A micro servo, shaft up, swings a toy robot's left arm; this part and a lid hold it on the torso. From shaft axis and servo bottom: the body is 22.2 × 11.8 mm, its middle 5.3 in front of the shaft, with ears 32.2 long at 16 to 18.4 high. Its top is at 21.4; from there a tower 11.5 across, round the shaft, and one of 5, centred 5.9 in front of the shaft, rise to 26. Its lead, 4.4 wide and 1.8 thick, leaves the rear end 1.2 up. The lid meets this part in the shaft's plane. It brings 2 mm pegs, 8 either side of the middle, 5.4 below the bottom, and 16.4 either side, 22.3 up, and end barbs 6.8 wide and 0.55 proud at 9 up, 15 from the middle, catching 3.05 outside that plane. The torso's face, the end of a round boss of 14.6 radius, is 14.7 inward. Its wall is 1.5 thick, with a 12.2 square opening centred on the servo's middle at 12.2 up, split upright. The turning shoulder starts at 27.1. Loads: 0.16 N m from the servo, 0.36 N m bending when lifted by the arm. 50,000 a year.

The torso's opening is split, so a tenon can be trapped in it without a screw. Mine is 12 mm square, so it can't turn, and its head reaches 2 mm over the wall above and below. A round flange of 13.8 radius faces the torso from outside. Under 0.36 N m flange and head work about 21 mm apart: 17 N, or roughly 4 MPa in the head's lip.

The servo stands on two ribs in an ABS box with walls of 1.4, open at the lid's plane. Slots for the servo's ears take its torque. A hollow stand, 25 × 17, joins box and flange.

The lid is held by two loops, 1.1 thick. Notches behind them let them bend over 8.7 mm, so passing a barb by 0.38 strains them 1.5 × 1.1 × 0.38 / 8.7² = 0.8 %. The tenon's head can't draw with the box, so I accept two side cores here.

The model, in CadQuery:

```python
"""Left swing holder: origin on the shaft's axis at the servo's bottom, x to the back, y up, z outward to the lid."""

import cadquery as cq

WALL = 1.5
RIB = 1.2
DRAFT = 1.5
FINE_DRAFT = 0.8  # ribs, bosses and bores
PLAY = 0.1  # a side, between pieces that lie in each other; also what a mould holds
LEAD_IN = 0.4
TORSO_Z = 180
BOSS_Y = 38
BOSS_X = 48.6
SERVO_L, SERVO_T, SERVO_H, SERVO_OFFSET = 22.2, 11.8, 21.4, 5.3
SERVO_EAR_Z = 16
SERVO_EAR_T = 2.4
SERVO_TOP = 29.5
HOLDER_L, HOLDER_T, HOLDER_Y, HOLDER_WALL = 30, 15, (-3.3, 25.2), 1.4
FLANGE_R, FLANGE_T = 12.5, 1.4
LATCH_Y = 9
LATCH_W = 11
LATCH_T = 1.1
LATCH_REACH = 5
LATCH_BAR = 1.8
LATCH_ROOT = 5.5  # a loop is free to bend from so far under the seam
HOLDER_EARS = [(-SERVO_OFFSET + x, y) for x, y in ((-8, -5.4), (8, -5.4), (-16.4, 22.3), (16.4, 22.3))]
HOLDER_EAR_D = 4.8
HOLDER_EAR_H = 4.5
HOLDER_PEG_D = 2.2
LEAD_X, LEAD_Y, LEAD_GAP = SERVO_L / 2 - SERVO_OFFSET + 1.5, 1.2, (2.2, 5)  # the lead's way out
STAND, MOUNT_R, MOUNT_TENON, MOUNT_HEAD = (25, 17), 13.8, 12, 2
SWING_X = 63.3
SWING_Z = 205.8


def prism(width, height, x, y, z0, z1, draft=0, radius=0):
    """An oblong raised from z0 to z1; it narrows by the draft on the way."""
    outline = cq.Sketch().rect(width, height)
    if radius:
        outline = outline.vertices().fillet(radius)
    return cq.Workplane("XY", origin=(x, y, z0)).placeSketch(outline).extrude(z1 - z0, taper=draft)


def block(x0, x1, y0, y1, z0, z1, draft=0):
    return prism(abs(x1 - x0), abs(y1 - y0), (x0 + x1) / 2, (y0 + y1) / 2, z0, z1, draft)


HOLDER_X = (-SERVO_OFFSET - HOLDER_L / 2, -SERVO_OFFSET + HOLDER_L / 2)
HOLDER_ROOM = SERVO_T / 2 + PLAY
MOUNT_Y = TORSO_Z + BOSS_Y - SWING_Z


def tower_hole(x, d):
    return cq.Workplane("XZ", origin=(x, SERVO_H, 0)).circle(d / 2).extrude(SERVO_H - SERVO_TOP)


def holder_half():
    """The half under the seam: the box round the servo, the flange round its shaft, and four ears."""
    end = HOLDER_Y[1]
    length, middle = end - HOLDER_Y[0], sum(HOLDER_Y) / 2
    flange = (
        cq.Workplane("XZ", origin=(0, end - 1, 0))
        .circle(FLANGE_R)
        .extrude(-3)
        .intersect(block(-15, 15, end - 0.2, end + FLANGE_T, 0, -15, FINE_DRAFT))
    )
    ears = cq.Workplane("XY").pushPoints(HOLDER_EARS).circle(HOLDER_EAR_D / 2).extrude(-HOLDER_EAR_H, taper=FINE_DRAFT)
    room = (
        prism(HOLDER_L - 2 * HOLDER_WALL, length - 2 * HOLDER_WALL, -SERVO_OFFSET, middle, 0, -HOLDER_ROOM, FINE_DRAFT)
        .edges("not #Z")
        .fillet(0.3)
    )
    half = (
        prism(HOLDER_L, length, -SERVO_OFFSET, middle, 0, -HOLDER_T / 2, FINE_DRAFT, 0.8)
        .union(flange)
        .union(ears)
        .cut(room)
    )
    for x in (-13, 1):  # the servo stands on these
        half = half.union(block(x - RIB / 2, x + RIB / 2, HOLDER_Y[0] + 1, -PLAY, -HOLDER_ROOM, 0, FINE_DRAFT))

    # Half openings along the seam: for the servo's ears, its tower and its lead.
    return (
        half.cut(block(HOLDER_X[0] - 1, HOLDER_X[1] + 1, SERVO_EAR_Z - 2 * PLAY, SERVO_EAR_Z + SERVO_EAR_T + 2 * PLAY, 0, -HOLDER_ROOM, FINE_DRAFT))
        .cut(tower_hole(0, SERVO_T - PLAY))
        .cut(tower_hole(-SERVO_T / 2, 5.4))
        .cut(block(LEAD_X, HOLDER_X[1] + 1, LEAD_Y - LEAD_GAP[0] / 2, LEAD_Y + LEAD_GAP[0] / 2, 0, -LEAD_GAP[1] / 2))
    )


def latch_block(x, way, out, y, z, draft=0):
    return block(x + way * out[0], x + way * out[1], LATCH_Y + y[0], LATCH_Y + y[1], *z, draft)


LATCHES = list(zip(HOLDER_X, (-1, 1)))
LATCH_WINDOW = LATCH_W / 2 - LATCH_BAR
LATCH_LEGS = ((-LATCH_W / 2, -LATCH_WINDOW), (LATCH_WINDOW, LATCH_W / 2))


def holder_body():
    """The half under the seam, with the loops that catch the lid's barbs."""
    body = holder_half()
    for x, way in LATCHES:
        for y in LATCH_LEGS:
            body = body.union(latch_block(x, way, (-0.5, PLAY + LATCH_T), y, (0, -LATCH_ROOT - WALL), FINE_DRAFT))
            # Notches in the wall behind the loops, which let them bend.
            body = body.cut(latch_block(x, way, (-2, PLAY), y, (0, -LATCH_ROOT), FINE_DRAFT))
    body = (
        body.copyWorkplane(cq.Workplane("XY"))
        .pushPoints(HOLDER_EARS)
        .cskHole(HOLDER_PEG_D, HOLDER_PEG_D + 1.5 * LEAD_IN, 90, depth=HOLDER_EAR_H - 1.1)
    )
    for x, way in LATCHES:
        for y in LATCH_LEGS:
            body = body.union(latch_block(x, way, (PLAY, PLAY + LATCH_T), y, (0, LATCH_REACH), FINE_DRAFT))
        body = body.union(latch_block(x, way, (PLAY + 0.07, PLAY + LATCH_T - 0.07), (-LATCH_W / 2 + 1, LATCH_W / 2 - 1), (LATCH_REACH - LATCH_BAR, LATCH_REACH)))
    return body


MOUNT_Z = BOSS_X + 2 * PLAY - SWING_X  # the face that lies on the torso's boss
MOUNT_CATCH = BOSS_X - WALL - 2 * PLAY - SWING_X


def make_left_swing_holder():
    back, front = -HOLDER_T / 2, MOUNT_Z + FLANGE_T
    centre = (-SERVO_OFFSET, MOUNT_Y)
    part = (
        holder_body()
        .union(prism(*STAND, *centre, back, front, radius=1))
        .union(cq.Workplane("XY", origin=(*centre, MOUNT_Z)).circle(MOUNT_R).extrude(FLANGE_T))
    )
    for way in (1, -1):
        part = part.union(prism(HOLDER_L - 1.6, RIB, -SERVO_OFFSET, MOUNT_Y + way * (STAND[1] - RIB) / 2, back, front))
    part = part.union(prism(MOUNT_TENON, MOUNT_TENON, *centre, MOUNT_Z, MOUNT_CATCH)).union(
        prism(MOUNT_TENON, MOUNT_TENON + 2 * MOUNT_HEAD, *centre, MOUNT_CATCH, MOUNT_CATCH - WALL)
    )
    stand_hollow = (
        prism(STAND[0] - 2 * HOLDER_WALL, STAND[1] - 2 * HOLDER_WALL, *centre, -4, front, DRAFT)
        .edges("not #Z")
        .fillet(0.3)
    )
    tenon_room = MOUNT_TENON - 2 * HOLDER_WALL
    return part.cut(stand_hollow).cut(prism(tenon_room, tenon_room, *centre, -4, MOUNT_CATCH, FINE_DRAFT, 1))


result = make_left_swing_holder()
```
